- Closes the gear room of a slim wing servo, carries the upper ends of three shafts and hangs the servo in its frame.
- Datum: middle of the upper seam, where this part meets the case below; x lengthwise, z up.
- Case below: 30 x 10 mm. Its two locating ends are Ø9.09, centred at x ±9.3, 0.8 high. Four M1.4 screws at x ±13.7, y ±3.7 reach z 1.7.
- Frame: 3 mm holes at x ±18, z 5.3; lugs up to 2 mm thick.
- Output, x −9.3: gear Ø8.8 to z 7.0; bearing Ø9 from z 7.3 to 9.8, with 0.1 end play; collar Ø5.9 passes out. The arm turns above z 11.1.
- Shaft at x −3.3: wheel Ø8.8 to z 3.5, pinion Ø4.4 to z 7.1, bush Ø2.3 to z 9.8.
- Shaft at x 2.25: bush Ø2, its flange seated at z 3.8.
- Bearing load 194 N. Wing depth 11.5 mm. Low mass matters.
- 2,000 a year.

Three shafts need true seats in a very thin body, so I mill it from aluminium 6061-T6 and anodise it with the room and seats masked: a coat of 10 µm would take up the room's play on the case below. Gear room and seats all open at the seam, so one set-up cuts them and holds their distances.

The room is a slot 9.1 mm wide with round ends. It fits over the locating ends with 0.01 mm of play and leaves 0.45 mm walls in a 10 mm body. It steps in at z 3.8, where the flanged bush seats, and again at z 7.3, below the bearing. The bearing's seat ends at z 9.9, which gives the 0.1 mm of end play. A raised panel thickens the roof there to 0.9 mm; at the ledge beside it 0.4 mm is left.

Nothing stands above the room at the far end, so a hollow 9.6 mm deep takes out about 0.9 g. The lugs are one piece with the wall, 1.8 mm thick, with 0.5 mm fillets at the root. The threads are tapped 2.6 mm deep, past the screws' tips.

The model, in FreeCAD:

```python
"""Top case. Origin: the middle of the seam face."""

import math
import FreeCAD as App
import Part
from FreeCAD import Vector

LENGTH, WIDTH, CORNER_R = 30, 10, 1
TOP_H = 10.8
PANEL_L, PANEL_W, PANEL_H, PANEL_R, PANEL_STEP, PANEL_BEVEL = 28, 7.7, 0.5, 0.9, 0.1, 30
LEDGE_H = TOP_H - PANEL_H
TOP_CHAMFER = 0.4
EDGE_BREAK = 0.15
PLAIN_EDGE, CHAMFER_END_R = (-7.4, 2.1), 0.6  # between these two places the top edge is only broken
LUG_T, LUG_R, LUG_FILLET, LUG_HOLE = 1.8, 1.5, 0.5, 3
LUG_ROOT = 2.2  # so far from the body a lug's lower edges stay sharp, for the cutter's shank
LUG_SPAN, LUG_PITCH, LUG_HOLE_H = 42, 36, 5.3  # the three-lug frame of 10 mm wing servos
SPLINE_HOLE = 6.3
SCREW_D = 1.4
SCREW_CORE = 1.1
SCREW_X, SCREW_Y = 13.7, 3.7
TAP_DEPTH, CORE_DEPTH = 2.6, 3.5
CORNERS = [(sx * SCREW_X, sy * SCREW_Y) for sx, sy in ((1, 1), (-1, 1), (-1, -1), (1, -1))]
MODULE = 0.3
MESHES = ((8, 27, 0.45, 0.01), (9, 28, 0.4, 0.01), (10, 27, 0.4, 0.01), (9, 28, 0.4, 0.005), (12, 28, 0.35, 0.005))
CENTRES = [MODULE * (pinion + wheel) / 2 for pinion, wheel, *_ in MESHES]
FACE = {1: 0.6, 2: 0.7, 3: 1, 4: 2, 5: 3.4}
WHEEL_GAP, HUB_H, END_PLAY = 0.2, 0.1, 0.1  # all three shafts have this end play, so that the case screws clamp none
LEVEL = {n: HUB_H + n * WHEEL_GAP + sum(FACE[k] for k in range(1, n)) for n in FACE}  # each wheel's underside, above the deck
PINION_HUB = {1: 2.1, 2: 2.4, 3: 2.1, 4: 2.4}
PINION_TOP = {n: LEVEL[n + 1] + FACE[n + 1] + (HUB_H if n == 3 else 0) for n in PINION_HUB}  # pinion 3 is longer, so that its bush's flange clears wheel 4
OUTPUT_X = -9.3
SHAFT_B_X = OUTPUT_X + CENTRES[4]
SHAFT_A_X = SHAFT_B_X + CENTRES[1]
SHAFT_A_SEAT, SHAFT_B_SEAT = 2, 2.3  # of a bush, in the case
SHAFT_A_FLANGE_T, SHAFT_B_BUSH_L = 0.2, 2.7
TAPER = 0.1
UPPER_BEARING = (4, 9, 2.5)
BEARING_GAP = 0.3
UPPER_BEARING_H = LEVEL[5] + FACE[5] + BEARING_GAP
COLLAR_FOOT = UPPER_BEARING_H + UPPER_BEARING[2]
DECK_SINK = 1.8  # the deck lies so far below the upper seam
ROOM_R = 4.55
ROOM_X = -OUTPUT_X
PILOT_DRILL = 1.8
REAM_STOP = 0.55
STEP_A_H = PINION_TOP[3] + END_PLAY + SHAFT_A_FLANGE_T - DECK_SINK  # these heights count from the upper seam
STEP_B_H, UPPER_SEAT_H = UPPER_BEARING_H - DECK_SINK, COLLAR_FOOT + END_PLAY - DECK_SINK
UPPER_A_H, UPPER_B_H = STEP_A_H + 1.3, PINION_TOP[4] + END_PLAY + SHAFT_B_BUSH_L - DECK_SINK
PINION_ROOM_R = 2.7
HOLLOW_R, HOLLOW_X, HOLLOW_H = 4, 8.3, 9.6
X_AXIS, Z_AXIS = Vector(1, 0, 0), Vector(0, 0, 1)


def rounded_rectangle(length, width, r, z):
    """A centred rectangular wire with round corners, at height z."""
    x, y = length / 2 - r, width / 2 - r
    centres = (x, y), (-x, y), (-x, -y), (x, -y)
    arcs = [Part.makeCircle(r, Vector(cx, cy, z), Z_AXIS, 90 * i, 90 * i + 90) for i, (cx, cy) in enumerate(centres)]
    edges = []
    for arc, following in zip(arcs, arcs[1:] + arcs[:1]):
        edges += [arc, Part.makeLine(arc.Vertexes[-1].Point, following.Vertexes[0].Point)]
    return Part.Wire(edges)


def slot(x1, x2, r, height):
    """A slot along X between two end centres, from the seam upward."""
    return Part.Face(Part.Wire([
        Part.makeLine(Vector(x1, -r, 0), Vector(x2, -r, 0)),
        Part.makeCircle(r, Vector(x2, 0, 0), Z_AXIS, -90, 90),
        Part.makeLine(Vector(x2, r, 0), Vector(x1, r, 0)),
        Part.makeCircle(r, Vector(x1, 0, 0), Z_AXIS, 90, 270),
    ])).extrude(Vector(0, 0, height))


def turned(*corners):
    """A solid of revolution about Z, from the (diameter, height) corners of its half section."""
    points = [Vector(d / 2, 0, z) for d, z in corners]
    return Part.Face(Part.makePolygon(points + points[:1])).revolve(Vector(0, 0, 0), Z_AXIS, 360)


def lug_plate(length, height):
    """A lug's blank in the middle plane, with round corners and broken edges."""
    plate = Part.Face(rounded_rectangle(length, height, LUG_R, -LUG_T / 2)).extrude(Vector(0, 0, LUG_T))
    plate = plate.makeChamfer(EDGE_BREAK, [e for e in plate.Edges if abs(abs(e.CenterOfMass.z) - LUG_T / 2) < 0.01])
    return plate.rotated(Vector(0, 0, 0), X_AXIS, 90)


def lug_hole():
    """A mounting hole along Y, with both mouths broken."""
    t, wide = LUG_T / 2, LUG_HOLE + 2 * EDGE_BREAK
    hole = turned((0, -t), (wide, -t), (LUG_HOLE, EDGE_BREAK - t), (LUG_HOLE, t - EDGE_BREAK), (wide, t), (0, t))
    return hole.rotated(Vector(0, 0, 0), X_AXIS, 90)


def reamed_seat(d, depth, behind, lead):
    """A seat that opens downward, with its lead-in and the narrower hole behind it."""
    return turned((0, 0), (d + 2 * lead, 0), (d, lead), (d, depth), (behind, depth), (behind, depth + REAM_STOP), (0, depth + REAM_STOP))


plain_edge = Part.makeBox(PLAIN_EDGE[1] - PLAIN_EDGE[0], WIDTH, 2 * TOP_CHAMFER, Vector(PLAIN_EDGE[0], -WIDTH / 2, LEDGE_H - 2 * TOP_CHAMFER))
plain_edge = plain_edge.makeChamfer(EDGE_BREAK, [
    e for e in plain_edge.Edges
    if abs(e.CenterOfMass.z - LEDGE_H) < 0.01 and abs(abs(e.CenterOfMass.y) - WIDTH / 2) < 0.01
])
for x in PLAIN_EDGE:
    for side in (-1, 1):
        place = Vector(x, side * (WIDTH / 2 - TOP_CHAMFER + CHAMFER_END_R), LEDGE_H - CHAMFER_END_R)
        plain_edge = plain_edge.cut(Part.makeCone(0, CHAMFER_END_R, CHAMFER_END_R, place))

root_l = LENGTH + 2 * LUG_ROOT
envelope = lug_plate(LUG_SPAN, LEDGE_H).translated(Vector(0, 0, LEDGE_H / 2))
envelope = envelope.fuse(Part.makeBox(root_l, WIDTH + 2, LEDGE_H, Vector(-root_l / 2, -WIDTH / 2 - 1, 0))).removeSplitter()

# Wall and lugs
case = Part.Face(rounded_rectangle(LENGTH, WIDTH, CORNER_R, 0)).extrude(Vector(0, 0, LEDGE_H))
case = case.fuse(Part.makeBox(LUG_SPAN + 2, LUG_T, LEDGE_H, Vector(-LUG_SPAN / 2 - 1, -LUG_T / 2, 0))).removeSplitter()
case = case.makeFillet(LUG_FILLET, [
    e for e in case.Edges
    if abs(abs(e.CenterOfMass.x) - LENGTH / 2) + abs(abs(e.CenterOfMass.y) - LUG_T / 2) < 0.01
])
case = case.makeChamfer(TOP_CHAMFER, [e for e in case.Edges if e.CenterOfMass.z > LEDGE_H - 0.01])
case = case.common(envelope).removeSplitter()
case = case.fuse(plain_edge).removeSplitter()
for side in (-1, 1):
    case = case.cut(lug_hole().translated(Vector(side * LUG_PITCH / 2, 0, LUG_HOLE_H)))

# Raised panel
inset = (PANEL_H - PANEL_STEP) / math.tan(math.radians(PANEL_BEVEL))
panel = Part.Face(rounded_rectangle(PANEL_L, PANEL_W, PANEL_R, LEDGE_H)).extrude(Vector(0, 0, PANEL_STEP))
bevel = Part.makeLoft([
    rounded_rectangle(PANEL_L, PANEL_W, PANEL_R, LEDGE_H + PANEL_STEP),
    rounded_rectangle(PANEL_L - 2 * inset, PANEL_W - 2 * inset, PANEL_R - inset, TOP_H),
], True, True)
case = case.fuse(panel).fuse(bevel).removeSplitter()

# Gear room in two steps, and a hollow over the motor
output = Vector(OUTPUT_X, 0, 0)
cuts = [
    slot(-ROOM_X, ROOM_X, ROOM_R, STEP_A_H),
    Part.makeCylinder(ROOM_R, STEP_B_H, output),
    slot(OUTPUT_X, SHAFT_B_X, PINION_ROOM_R, STEP_B_H),
    slot(HOLLOW_X, ROOM_X, HOLLOW_R, HOLLOW_H),
]

# Bearing seat, seats of the bushes, and threads
cuts.append(Part.makeCylinder(UPPER_BEARING[1] / 2, UPPER_SEAT_H, output))
for x, seat, start, end in ((SHAFT_A_X, SHAFT_A_SEAT, STEP_A_H, UPPER_A_H), (SHAFT_B_X, SHAFT_B_SEAT, STEP_B_H, UPPER_B_H)):
    cuts.append(reamed_seat(seat, end - start, PILOT_DRILL, TAPER).translated(Vector(x, 0, start)))
cuts.append(Part.makeCylinder(SPLINE_HOLE / 2, TOP_H, output))
for x, y in CORNERS:
    cuts.append(Part.makeCylinder(SCREW_D / 2, TAP_DEPTH, Vector(x, y, 0)))
    cuts.append(Part.makeCylinder(SCREW_CORE / 2, CORE_DEPTH, Vector(x, y, 0)))
for tool in cuts:
    case = case.cut(tool).removeSplitter()

result = case
Part.show(result)
```
